The shaft that carries and turns a robot's arm. Positions run along its axis from the mounting plate's outer face, plus toward the arm.
- Bearings 20 × 32 × 7 mm: one at -8 to -1, pressed on the shaft; one at -56 to -49, through which the shaft slides. A 1 mm shim and a 20 × 1.2 circlip follow.
- Gear: 20.04 mm bore, from 3 to 24, with a 6 × 4 × 18 mm key. A 4 mm spacer fills the gap between it and the pressed bearing.
- Body cover: a slot 32 mm wide at 47.
- Arm: a flat bar, 8 mm thick, inner face at 96, with an 18.5 mm hole and four 4.5 mm holes on a 17 mm radius. The shell round it has a 30 mm hole for the shaft at 49, and leaves 55 mm behind that.
- The arm's leads run through the shaft with their plugs, up to 11.5 mm across, already on. A slit rubber bush in each end of the bore then keeps them off its edges.
- Loads: 8 N m of torque, and 25 N m of bending when a child pulls the hand.
- 200 a year.

The plugs set the bore at 12 mm, and the bearings set the outside at 20 mm. The weakest loaded section is at the keyway, where 1.5 mm of wall is left under the key. There the 25 N m gives about 45 MPa, which C45 carries easily.

I turn it in one piece with its flange, so no joint between the two has to pass the arm's load. The journal is 20.01 mm under the pressed bearing and the gear. From -9 inward it is 19.98 mm, to slide through the second bearing. A 19 mm groove starting at -57 takes the circlip.

Beyond the gear the shaft grows to 26 mm, which gives the gear a shoulder and leaves 3 mm each side in the slot and 2 mm in the shell's hole. The flange is 46 mm across and 6 mm thick, tapped M4 at the four places. An 18 mm pilot, 2.5 mm high, centres the bar.

The part in OpenSCAD (millimetres):

```openscad
// Shoulder shaft.

$fn = 96;
eps = 0.01;

LEAD_IN = 0.5;

function on_circle(r, angles) = [for (a = angles) [r * cos(a), r * sin(a)]];

BEARING_ID = 20;
BEARING_W = 7;
HOUSING_FACE = -1;
HOUSING_END = -56;
SHAFT_END = -61;
SHAFT_D = 26;
SHAFT_BORE = 12;  // the bore passes the leads' plugs
SHAFT_FLANGE = 46;
SHAFT_FLANGE_T = 6;
SHAFT_FACE = 96;
SHAFT_PILOT = [18, 2.5];
FLANGE_HOLES = on_circle(17, [45, 135, 225, 315]);
GROOVE_D = 19;  // DIN 471 20 x 1.2
GROOVE_W = 1.3;
SHIM = [28, BEARING_ID + 0.1, 1];  // DIN 988, chosen from 0.5 to 1.5 to take up the end play
GROOVE_Z = HOUSING_END - SHIM[2];
KEY = 6;
KEY_L = 18;
KEY_DEPTH = 2.5;
GEAR_Z = 3;
GEAR_HUB = [34, 9];
GEAR_W = 12;
GEAR_END = GEAR_Z + GEAR_HUB[1] + GEAR_W;

KEY_Z = (GEAR_Z + GEAR_END) / 2;
JOURNAL = BEARING_ID + 0.01;
SLIDE_JOURNAL = BEARING_ID - 0.02;  // g6, from the inner end to the outer bearing
JOURNAL_Z = HOUSING_FACE - BEARING_W - 1;

// The shoulder shaft's outside, from its inner end: [radius, z].
function shaft_profile() =
    let (r = JOURNAL / 2, c = LEAD_IN,
         flange = SHAFT_FACE - SHAFT_FLANGE_T,
         tip = SHAFT_FACE + SHAFT_PILOT[1])
    [
        [SLIDE_JOURNAL / 2 - c, SHAFT_END],
        [SLIDE_JOURNAL / 2, SHAFT_END + c],
        [SLIDE_JOURNAL / 2, JOURNAL_Z - c],
        [r, JOURNAL_Z],
        [r, GEAR_END],
        [SHAFT_D / 2, GEAR_END],
        [SHAFT_D / 2, flange],
        [SHAFT_FLANGE / 2, flange],
        [SHAFT_FLANGE / 2, SHAFT_FACE],
        [SHAFT_PILOT[0] / 2, SHAFT_FACE],
        [SHAFT_PILOT[0] / 2, tip - c],
        [SHAFT_PILOT[0] / 2 - c, tip],
    ];

module body() {
    rotate_extrude()
        polygon(concat(
            [[SHAFT_BORE / 2, SHAFT_END]],
            shaft_profile(),
            [[SHAFT_BORE / 2, SHAFT_FACE + SHAFT_PILOT[1]]]
        ));
}

module ring_groove() {
    translate([0, 0, GROOVE_Z - GROOVE_W])
        linear_extrude(GROOVE_W)
            difference() {
                circle(BEARING_ID);
                circle(d = GROOVE_D);
            }
}

module keyway() {
    translate([BEARING_ID / 2 - KEY_DEPTH, 0, KEY_Z])
        rotate([90, 0, 90])
            linear_extrude(KEY)
                hull()
                    for (s = [-1, 1])
                        translate([0, s * (KEY_L - KEY) / 2])
                            circle(d = KEY);
}

module flange_holes() {
    for (p = FLANGE_HOLES)
        translate([p[0], p[1], SHAFT_FACE - SHAFT_FLANGE_T - eps])
            cylinder(d = 4, h = SHAFT_FLANGE_T + 2 * eps);
}

difference() {
    body();
    ring_groove();
    keyway();
    flange_holes();
}
```
